This is the outer body of a surgical robot's cart. It hides frame and electronics, and is wiped with disinfectant. Positions are from the arm's upright axis and the floor.

- Stands on the chassis at 232 mm; M6 threads 80 and 260 mm back, 146 mm to each side. Up to 264 mm it stands in the base cover's opening, 3 mm clear.
- Lowered over a 100 mm column with a head 116 mm square, and over fitted equipment, up to 116 mm to each side.
- Top: a 172 mm collar on the axis; a 58 mm stop-button well, 100 mm back and 80 mm right.
- Rear: 28 mm handle stem at 770 mm, 1 mm left; 20 mm switch at 690. On an inlet plate inside, 358 mm back: 80 mm fan at 402; mains socket 30 mm left and network socket 35 mm right, both at 312.
- Each side: a screwed-on panel with four fixings, and access to the equipment behind it; below the panel a light bar, whose lead enters 174 mm back at 268.5 mm.
- At most 600 mm long and 350 wide; top at most 910 above the floor.
- 60 a year.

At 60 a year a large injection mould can't pay. The shell is rotomoulded in PA6 with a 4 mm wall, which gives a closed hollow body in one piece from a simple mould. That suits the process: broad crowned faces, an outline with round corners, and no ribs. The sides are flat, 324 mm apart, so the panels have a true seat. Nylon powder fills sharp edges badly, most of all the square ones between sides and floor. So these are rounded by 9 mm outside, which leaves 5 inside and ends 1 mm clear of the M6 screws' washers. The other edges round the flat sides are rounded by 3, because the panels begin about 2 mm inside them.

All openings are routed afterwards. The floor is cut out to let the shell pass over the equipment, and its remaining edge takes four 8 mm holes for the M6 screws. That cut runs aslant, because it is routed while the shell lies on its side. Each side has a large hatch, set in from the panel's edge, and four 9.1 mm holes for bonded studs. A 6 mm hole below the hatch passes the light bar's lead.

The collar's hole is 173 mm and the stem's 32 mm, which leaves 0.5 and 2 mm all round. The tray in the top falls to the rear, so what is spilled on it runs down over the stem, and an open 2 mm gap would let it in to the electronics. So that gap is closed with a bead of neutral-cure silicone once the handle is fitted. The bead has to be cut before the handle can come off, and laid anew afterwards.

The part in CadQuery (millimetres):

```python
"""Body shell."""

import math
import cadquery as cq

MOUNT_Z = 880  # floor to the arm's foot
CHASSIS_Z, CHASSIS_T = 207, 25
FLOOR_Z = CHASSIS_Z + CHASSIS_T
SIDE_Y, RIDGE_Y, RIDGE_BLEND, SHELL_WALL = 162, 120, 10, 4
SHELL_SEAM_Z, SHELL_SEAM_W = 615, 2
BODY_SIDE = ((-348, FLOOR_Z, 12), (18, FLOOR_Z, 12), (26, 591, 15), (32, 613, 15), (31, 798, 60), (-200, 850, 900), (-411, 879, 48), (-411, 624, 60), (-365, 592, 40))
BODY_RIDGE = ((-366, FLOOR_Z, 12), (42, FLOOR_Z, 12), (48, 556, 15), (76, 578, 20), (60, 816, 45), (-200, 868, 900), (-428, 896, 50), (-428, 615, 60), (-380, 580, 40))
BODY_MIDDLE = ((-376, FLOOR_Z, 12), (74, FLOOR_Z, 12), (86, 538, 15), (114, 560, 20), (105, 807, 24), (-200, 868, 900), (-434, 896, 50), (-434, 612, 60), (-390, 575, 40))
DECK_SLOPE = 11.3
DECK = cq.Plane(cq.Location((60, 0, 816), (0, 1, 0), DECK_SLOPE))  # the plane of the deck's front part
TRAY = cq.Plane((-150, 0, 857), (0, 1, 0), (1, 0, 0.06))
TRAY_SECTION, TRAY_EDGE_R = ((-88, 0, 14), (88, 0, 14), (128, 90, 14), (-128, 90, 14)), 8
FLOOR_EDGE_R, SIDE_EDGE_R = 9, 3  # of the edges round both flat sides: along the floor, and elsewhere
FLOOR_OPENING_Y, HATCH_INSET = 130, 48
SHELL_SCREWS = [(x, y) for x in (-260, -80) for y in (-146, 146)]
SEAT_D = 172
SEAT_BOTTOM = 795
ROCKER_Z = 690
ROCKER_HOLE = 20
STOP = (-163, -80)  # on the deck
WELL_D = 58
PANEL_SCREWS = ((-344, 846), (7, 760), (-3, 405), (-331, 405))
STUD_SHANK_D = 9
LIGHT_X = -174
LIGHT_Z = 268.5
STEM_D = 28
STEM_HOLE_D = STEM_D + 4  # the gap is closed with silicone once the handle is fitted
BEAM_W = 40
BEAM_WALL = 5
BEAM_Z = 770
STEM_Y = BEAM_W / 2 - BEAM_WALL - STEM_D / 2  # the stem lies against the left wall of the beam that holds it
INLET_PLATE_X = -358
INLET_AT = (30, 312)
NETWORK_AT = (-35, 312)
FAN_Z = 402
PORTS, PORT_DEPTH = ((INLET_AT, 64), (NETWORK_AT, 40), ((0, FAN_Z), 76)), 30  # in the shell, before the inlet plate


def outline(workplane, corners, inset=0.0):
    """A polygon with round corners (u, v, radius), anticlockwise. Its edges are set in by inset: one size, or one for each edge."""
    count, spots = len(corners), [cq.Vector(c[0], c[1]) for c in corners]
    insets = inset if isinstance(inset, list) else [inset] * count
    ways = [(spots[(k + 1) % count] - spots[k]).normalized() for k in range(count)]
    arcs = []
    for k in range(count):
        before, after = ways[k - 1], ways[k]
        turn = math.atan2(before.cross(after).z, before.dot(after))
        corner = spots[k] + (after * insets[k - 1] - before * insets[k]) * (1 / math.sin(turn))
        radius = max(corners[k][2] - math.copysign(1, turn) * (insets[k - 1] + insets[k]) / 2, 2)
        leg = radius * math.tan(abs(turn) / 2)
        middle = corner + (after - before).normalized() * (radius * (1 / math.cos(turn / 2) - 1))
        arcs.append((corner - before * leg, middle, corner + after * leg))
    start, middle, end = arcs[0]
    path = workplane.moveTo(start.x, start.y).threePointArc(middle, end)
    for start, middle, end in arcs[1:]:
        path = path.lineTo(start.x, start.y).threePointArc(middle, end)
    return path.close()


def across(y):
    """The upright plane at y; its sketch has the cart's x and z."""
    return cq.Workplane("XZ", origin=(0, y, 0))


def edge_slopes(outer, inner, run):
    """How far each edge of one outline lies outside the other's, for each millimetre of run."""
    slopes = []
    for k in range(len(outer)):
        a, b, c, d = (cq.Vector(*corners[(k + step) % len(outer)][:2]) for corners in (outer, inner) for step in (0, 1))
        slopes.append((b - a).normalized().cross(c + d - a - b).z / 2 / run)
    return slopes


def mix(first, second, share):
    return [tuple(a + (b - a) * share for a, b in zip(p, q)) for p, q in zip(first, second)]


def body_corners(y):
    """The body's outline at y from the middle plane: a crown, a blend over the ridge, and a straight bevel to the flat side."""
    y = abs(y)
    crown, bevel = mix(BODY_MIDDLE, BODY_RIDGE, (y / RIDGE_Y) ** 2), mix(BODY_RIDGE, BODY_SIDE, (y - RIDGE_Y) / (SIDE_Y - RIDGE_Y))
    if abs(y - RIDGE_Y) >= RIDGE_BLEND:
        return crown if y < RIDGE_Y else bevel
    share = (y - RIDGE_Y + RIDGE_BLEND) / (2 * RIDGE_BLEND)
    return mix(mix(body_corners(RIDGE_Y - RIDGE_BLEND), BODY_RIDGE, share), mix(BODY_RIDGE, body_corners(RIDGE_Y + RIDGE_BLEND), share), share)


def rounding(slope, radius, depth):
    """How far a round edge of a flat side lies inside the sharp one, at that depth under the side."""
    length = math.hypot(1, slope)
    rise = max(radius - depth, radius * slope / length)  # over the arc's centre; the arc ends where it touches the bevel
    return radius * length - slope * rise - math.sqrt(radius**2 - rise**2)


def body_section(y, wall):
    slopes = [abs(slope) for slope in edge_slopes(body_corners(y - 0.5), body_corners(y + 0.5), 1)]
    radii = [FLOOR_EDGE_R - wall] + [max(SIDE_EDGE_R - wall, 0)] * (len(slopes) - 1)  # the outline's first edge is the floor
    insets = [wall * math.hypot(1, slope) + rounding(slope, radius, SIDE_Y - wall - abs(y)) for slope, radius in zip(slopes, radii)]
    return outline(across(y), body_corners(y), insets).val()


def body_loft(places, wall):
    return cq.Solid.makeLoft([body_section(y, wall) for y in places])


def body_solid(wall=0.0):
    """The body's skin, or the room in it, with a tray sunk into the deck."""
    inner, outer = RIDGE_Y - RIDGE_BLEND, RIDGE_Y + RIDGE_BLEND
    rim = [SIDE_Y - wall - (FLOOR_EDGE_R - wall) * (1 - math.sin(math.radians(angle))) for angle in range(0, 91, 15)]  # at even angles round the floor's edge
    body = cq.Workplane(obj=body_loft((-inner, 0, inner), wall))
    for way in (-1, 1):
        body = body.union(body_loft([way * y for y in (inner, RIDGE_Y, outer)], wall))
        body = body.union(body_loft([way * y for y in (outer, rim[0])], wall))

    tray = outline(cq.Workplane(TRAY).workplane(offset=-400), TRAY_SECTION, -wall).extrude(800)

    def on_tray_rim(edge):
        """The tray's own edges are straight; those where it breaks through the skin are not."""
        middle = cq.Vertex.makeVertex(*edge.positionAt(0.5).toTuple())
        return edge.geomType() != "LINE" and middle.distance(tray.val()) < 0.01

    body = body.cut(tray).edges().filter(on_tray_rim).fillet(TRAY_EDGE_R - wall)
    for way in (-1, 1):
        body = body.union(body_loft([way * y for y in rim], wall))  # the round edges of the flat sides
    return body


HATCH = ((-346, 273, 70), (16, 273, 70), (29, 796, 70), (-409, 862, 70), (-409, 625, 90), (-363, 570, 40))
FLOOR_CUT_ANGLE, FLOOR_CUT_H = 44, 14  # the floor is routed out aslant, while the shell lies on its side
FLOOR_PLANE = cq.Plane(
    (0, 0, FLOOR_Z + SHELL_WALL / 2),
    (1, 0, 0),
    (0, math.cos(math.radians(FLOOR_CUT_ANGLE)), -math.sin(math.radians(FLOOR_CUT_ANGLE))),
)
FLOOR_HALF = [(x, y * math.sin(math.radians(FLOOR_CUT_ANGLE)), r) for x, y, r in ((-365, 60, 9), (-360, 86, 9), (-337, FLOOR_OPENING_Y, 9), (12, FLOOR_OPENING_Y, 9), (61, 44, 9))]
FLOOR_OPENING = (*((x, -y, r) for x, y, r in FLOOR_HALF), *FLOOR_HALF[::-1])


def floor_opening():
    layer = cq.Workplane("XY", origin=(0, 0, FLOOR_Z)).box(1000, 1000, 2 * FLOOR_CUT_H)
    return outline(cq.Workplane(FLOOR_PLANE).workplane(offset=-150), FLOOR_OPENING).extrude(300).intersect(layer)


def shell_seam(side):
    """The ends of the level seam across a front bevel; it runs out over both edges."""
    ends = []
    for y in (SIDE_Y, RIDGE_Y + RIDGE_BLEND):
        (x0, z0, _), (x1, z1, _) = body_corners(y)[3:5]
        ends.append(cq.Vector(x0 + (x1 - x0) * (SHELL_SEAM_Z - z0) / (z1 - z0), side * y, SHELL_SEAM_Z))
    way = (ends[1] - ends[0]).normalized()
    return ends[0] - way * SHELL_SEAM_W, ends[1] + way * (2 * RIDGE_BLEND)


shell = body_solid().cut(body_solid(SHELL_WALL))

for side in (-1, 1):
    flat_side = across(side * SIDE_Y)
    shell = shell.cut(outline(across(side * SIDE_Y), HATCH, HATCH_INSET).extrude(2 * SHELL_WALL, both=True))
    shell = shell.cut(across(side * SIDE_Y).pushPoints(PANEL_SCREWS).circle((STUD_SHANK_D + 0.1) / 2).extrude(2 * SHELL_WALL, both=True))
    shell = shell.cut(across(side * SIDE_Y).moveTo(LIGHT_X, LIGHT_Z).circle(6 / 2).extrude(2 * SHELL_WALL, both=True))
    start, end = shell_seam(side)
    shell = shell.cut(cq.Workplane(obj=cq.Solid.makeCylinder(SHELL_SEAM_W / 2, (end - start).Length, start, end - start)))

shell = shell.cut(floor_opening())
shell = shell.cut(cq.Workplane("XY", origin=(0, 0, FLOOR_Z)).pushPoints(SHELL_SCREWS).circle(8 / 2).extrude(2 * SHELL_WALL))
shell = shell.cut(cq.Workplane("XY", origin=(0, 0, SEAT_BOTTOM)).circle((SEAT_D + 1) / 2).extrude(MOUNT_Z - SEAT_BOTTOM))
shell = shell.cut(cq.Workplane(DECK).workplane(offset=1 - 2 * SHELL_WALL).moveTo(*STOP).circle((WELL_D + 0.4) / 2).extrude(2 * SHELL_WALL))

rear_x = BODY_MIDDLE[6][0]
shell = shell.cut(cq.Workplane("YZ", origin=(rear_x - 20, 0, 0)).moveTo(STEM_Y, BEAM_Z).circle(STEM_HOLE_D / 2).extrude(40))
shell = shell.cut(cq.Workplane("YZ", origin=(rear_x - 1, 0, 0)).moveTo(0, ROCKER_Z).circle(ROCKER_HOLE / 2).extrude(2 * SHELL_WALL))
for at, d in PORTS:
    shell = shell.cut(cq.Workplane("YZ", origin=(INLET_PLATE_X - PORT_DEPTH, 0, 0)).moveTo(*at).circle(d / 2).extrude(PORT_DEPTH))

result = shell
```
